Front half of a plug-in server battery's case. It closes the pack and lets cooling air in.

- Datum, mm: x from the lead end, y rearward from the cells' axis, z from the underside. Body 142 x 26, front face y = -10.5, seam y = -1.
- Rear shell: eight hooks slide inside, at x = 38, 73, 108 above, 72 below, and the corners. Barbs stand 0.45 past the inner wall face, catching at y = -8.3.
- Cells: two, up to 18.6 diameter, axis z = 10.4.
- Foam tapes: two, 26 x 5 x 0.4, bond the cells to the front wall's inner face, centred at x = 56 and 107, z = 10.4.
- Board: z = 21.35 to 22.35, front edge y = -8.8.
- Fourteen wires leave forward at x = 11.2 to 22.8, pressed down at z = 26.45.
- The rear shell's hood, x = 3.6 to 26, presses them down. It dips below z = 26 behind the sill, and over the sill its guides, x = 9.8 to 11.2 and 22.8 to 26, stand down to z = 25 beside the wires. Its foot reaches under this shell's top wall to x = 28.6.
- Clip: toe 1.2 proud at the far end, y = -7.5 to -3.2, flush with the top; latch window 1.6 square at x = 1.5, y = -4.7.
- Lead pull: 20 N forward through the board.
- Air passes front and underside. V-0. Yearly: 300,000.

This shell slides over the hooks, so its top and bottom walls stay straight, at a nominal 1.1 mm. Notches end at y = -8.1, which gives the barbs 0.2 mm of play. I injection-mould it in PC-ABS V0, with a slide for the labelled face and toe.

- **Windows:** two long ones, 11.2 mm high, flank a 5.5 mm centre post and bare the cells to the air. A lower one lies near the lead, and cut-outs 2.5 mm deep from the seam open the underside.
- **Sill:** its top is at z = 24.7, so the wires are squeezed into 1.75 mm. Its edges are rounded to 0.55 mm where the wires cross.
- **Board seats:** two ribs, 1.4 mm thick, stand 0.2 mm in front of the board's edge near the lead and take the 20 N.
- **Cradles:** seven low ribs support the cells without blocking the front windows.

CAD program (CadQuery, mm):

```python
"""Front shell. Slides over the hooks; its windows let the server's air reach the cells."""

import cadquery as cq

LENGTH, WIDTH = 142, 21
HEIGHT = 26
EDGE_R, PLAY = 0.5, 0.1
CLEAR = 2 * PLAY  # outlasts the scatter of two mouldings
WALL, DRAFT = 1.1, 1
FRONT, SEAM = -WIDTH / 2, -1
MIDDLE = 73
HOOD_X = (3.6, 26)
TOE_OUT, TOE_Y = 1.2, (-7.5, -3.2)
LATCH_WINDOW, LATCH_WINDOW_AT = 1.6, (1.5, -4.7)
NOTCH_X, NOTCH_Y, NOTCH_W, NOTCH_FLARE = (MIDDLE - 35, MIDDLE, MIDDLE + 35), -8.1, 4.8, 1
NOTCH_H, CORNER_H, CORNER_W = 2.4, 3.5, (3.6, 3)
WINDOW_X, WINDOW_Z = (6.5, 137), 13.5
POST_W, POST_HEAD_W, POST_HEAD_Z = 5.5, 9.5, 19
VENT, VENT_Z = (3.5, 5), 8
SILL_Z, SILL_END, SILL_W = HEIGHT - 1.3, 28.5, 2.6
SILL_X = (HOOD_X[0] - CLEAR, HOOD_X[1] + CLEAR)
APRON_Z, SILL_POST_W, SEAT_X = 19.6, 3.5, (10.5, 27)
RELIEF_X, RELIEF_Y = 27.3, (-6.4, -2.6)
BELLY_W = 7  # windows in the underside; the cells lie 1.2 above that face
LONG_RIB = 1.4
RIB_Y = 6.4
CRADLE_Y = 4
RIB_GAP = 7
LEAD_IN = 0.5
PROP_X = (57.7, 95.5, 126)
FRONT_CRADLE_X = (14, 29, 45, 60, 86, 101, 120)
CELL_D = 18.4
CELL_L = 65
BUTTON_H = 0.4
CELL_START = 5.8
CELL_GAP, AXIS_Z, POCKET_D, STOP_PLAY, END_PLAY = 3, 10.4, 18.9, 0.4, 0.5
SHOULDER = CELL_L - BUTTON_H
CELL_X = (CELL_START, CELL_START + CELL_L + CELL_GAP)
RING_T = 0.25
STRIP_T = 0.3
RING_FACE = SHOULDER + RING_T
POCKETS = ((CELL_X[0] - STRIP_T - END_PLAY, CELL_X[0] + RING_FACE + STOP_PLAY), (CELL_X[1] - STOP_PLAY, CELL_X[1] + RING_FACE + END_PLAY))
BOARD_T = 1
BOARD_W = 17.6
INSULATOR_T = 1.5
BARRIER_Z, BARRIER_T = AXIS_Z + CELL_D / 2, RING_T
BOARD_Z = BARRIER_Z + BARRIER_T + INSULATOR_T
BOARD_TOP = BOARD_Z + BOARD_T
SLOT_Z = (BOARD_Z - 2 * CLEAR, BOARD_TOP + CLEAR)
BOARD_X = (CELL_X[0] + 0.5, CELL_X[1] + CELL_L - 0.5)
PAD_X = 17
LABEL_R = 0.6
RECESS = 0.15
LABEL, LABEL_AT = (98.4, 15), (90.4, 0.9)
WAYS = 7
WIRE_D = 1.2
EXIT_PITCH = 1.6
NOSE_R = 0.55
CHANNEL = (WAYS - 0.5) * EXIT_PITCH + WIRE_D


def block(x, z, y):
    """A rectangle drawn at y[0] and drafted toward y[1]."""
    plane = cq.Plane(origin=(sum(x) / 2, y[0], sum(z) / 2), xDir=(1, 0, 0), normal=(0, y[1] - y[0], 0))
    return cq.Workplane(plane).rect(x[1] - x[0], z[1] - z[0]).extrude(abs(y[1] - y[0]), taper=DRAFT)


def box(x, y, z):
    middle = (sum(x) / 2, sum(y) / 2, sum(z) / 2)
    return cq.Workplane("XY", origin=middle).box(abs(x[1] - x[0]), abs(y[1] - y[0]), abs(z[1] - z[0]))


def about(middle, size):
    return middle - size / 2, middle + size / 2


def half_body():
    """The solid outside of the shell; its label face is flat."""
    return (
        block((0, LENGTH), (0, HEIGHT + 1), (SEAM, FRONT))
        .cut(box((-1, LENGTH + 1), (FRONT - 1, SEAM + 1), (HEIGHT, HEIGHT + 2)))
        .faces("<Y")
        .edges("not >X")
        .fillet(EDGE_R)
    )


def pockets():
    """What the shell leaves free: the cells with the windows under them, and the label's recess."""
    free = (
        cq.Workplane("XY", origin=(*LABEL_AT, HEIGHT))
        .rect(LABEL[0] + 2 * CLEAR, LABEL[1] + 2 * CLEAR)
        .extrude(-RECESS)
        .edges("|Z")
        .fillet(LABEL_R + CLEAR)
    )
    across = about(0, WIDTH - 2 * WALL)
    for span in POCKETS:
        cell = (
            cq.Workplane("YZ", origin=(span[0], 0, AXIS_Z))
            .circle(POCKET_D / 2)
            .extrude(span[1] - span[0])
            .intersect(box(span, across, about(AXIS_Z, POCKET_D + 1)))
            .union(box(span, across, about(AXIS_Z, RIB_GAP - 1)))
            .union(block(span, (-1, AXIS_Z), (SEAM, -BELLY_W / 2)))
        )
        free = free.union(cell)
    return free


def board_slot(x):
    """The way of the board's edge into the shell, with lead-ins on props and ribs"""
    low, high = SLOT_Z
    rib, edge = -RIB_Y, -(BOARD_W / 2 + CLEAR)
    points = [
        (SEAM, low - LEAD_IN),
        (rib, low - LEAD_IN),
        (rib - 2 * LEAD_IN, low),
        (edge, low),
        (edge, high),
        (SEAM - 4 * LEAD_IN, high),
        (SEAM, high + LEAD_IN),
    ]
    return cq.Workplane("YZ", origin=(x[0], 0, 0)).polyline(points).close().extrude(x[1] - x[0])


root = FRONT + WALL / 2
shell = half_body().cut(block((WALL, LENGTH - WALL), (WALL, HEIGHT - WALL), (SEAM, FRONT + WALL)))
for x in FRONT_CRADLE_X:  # cradles
    shell = shell.union(block(about(x, LONG_RIB), (WALL / 2, AXIS_Z - RIB_GAP / 2), (root, -CRADLE_Y)))
shell = shell.union(
    block((WINDOW_X[0] - WALL, SILL_END), (SILL_Z - LONG_RIB, HEIGHT - WALL / 2), (root, FRONT + SILL_W))
)  # sill
for x in about(MIDDLE, POST_HEAD_W - LONG_RIB - CLEAR):  # slotted ribs for the board
    shell = shell.union(block(about(x, LONG_RIB), (POST_HEAD_Z + PLAY, HEIGHT - WALL / 2), (root, -RIB_Y)))
for x in SEAT_X:  # the board bears on these when the lead is pulled
    shell = shell.union(
        block(about(x, LONG_RIB), (APRON_Z + PLAY, SILL_Z - WALL / 2), (root, FRONT + SILL_W - CLEAR))
    )
shell = shell.cut(pockets())

# a low window under the sill, two long ones beside the centre post, and its vent
wall = (FRONT, FRONT + WALL)
long_windows = (
    box((SILL_END, WINDOW_X[1]), wall, (WINDOW_Z, SILL_Z))
    .cut(box(about(MIDDLE, POST_W), wall, (0, HEIGHT)))
    .cut(box(about(MIDDLE, POST_HEAD_W), wall, (POST_HEAD_Z, HEIGHT)))
)
shell = (
    shell.cut(box((WINDOW_X[0], SILL_END - SILL_POST_W), wall, (WINDOW_Z, APRON_Z)))
    .cut(long_windows)
    .cut(box(about(MIDDLE, VENT[0]), wall, about(VENT_Z, VENT[1])))
)

for x in PROP_X:  # props
    shell = shell.union(block(about(x, LONG_RIB), (SLOT_Z[1], HEIGHT - WALL / 2), (FRONT + WALL, SEAM)))
shell = shell.cut(board_slot(BOARD_X))

notches = [(about(x, NOTCH_W), NOTCH_H) for x in NOTCH_X] + [(about(x, 2 * w), CORNER_H) for x, w in zip((0, LENGTH), CORNER_W)]
for (a, b), depth in notches:  # hooks catch in all but the two under the cells, where the tapes hold
    for z, reach in ((HEIGHT, -depth), (0, HEIGHT - SILL_Z)):
        notch = (
            cq.Workplane("XY", origin=(0, 0, z))
            .polyline([(a - NOTCH_FLARE, FRONT), (b + NOTCH_FLARE, FRONT), (b, NOTCH_Y), (a, NOTCH_Y)])
            .close()
            .extrude(reach)
        )
        shell = shell.cut(notch)

shell = shell.cut(box(SILL_X, (FRONT, SEAM), (SILL_Z, HEIGHT)))  # the wires leave over the sill
pad = about(PAD_X, CHANNEL + 2 * LONG_RIB)  # which is rounded under them
nose = box(pad, (FRONT, FRONT + SILL_W), (SILL_Z - 2 * WALL, SILL_Z)).edges("|X").fillet(NOSE_R)
shell = shell.cut(
    box(pad, about(FRONT + SILL_W / 2, SILL_W + 2 * PLAY), about(SILL_Z, 2 * NOSE_R)).cut(nose)
)
shell = shell.cut(box((HOOD_X[1], RELIEF_X), RELIEF_Y, (SILL_Z, HEIGHT)))
shell = shell.cut(box(*(about(v, LATCH_WINDOW) for v in LATCH_WINDOW_AT), (SILL_Z, HEIGHT)))
shell = shell.union(box((LENGTH - WALL / 2, LENGTH + TOE_OUT), TOE_Y, (SILL_Z, HEIGHT)))

result = shell
```
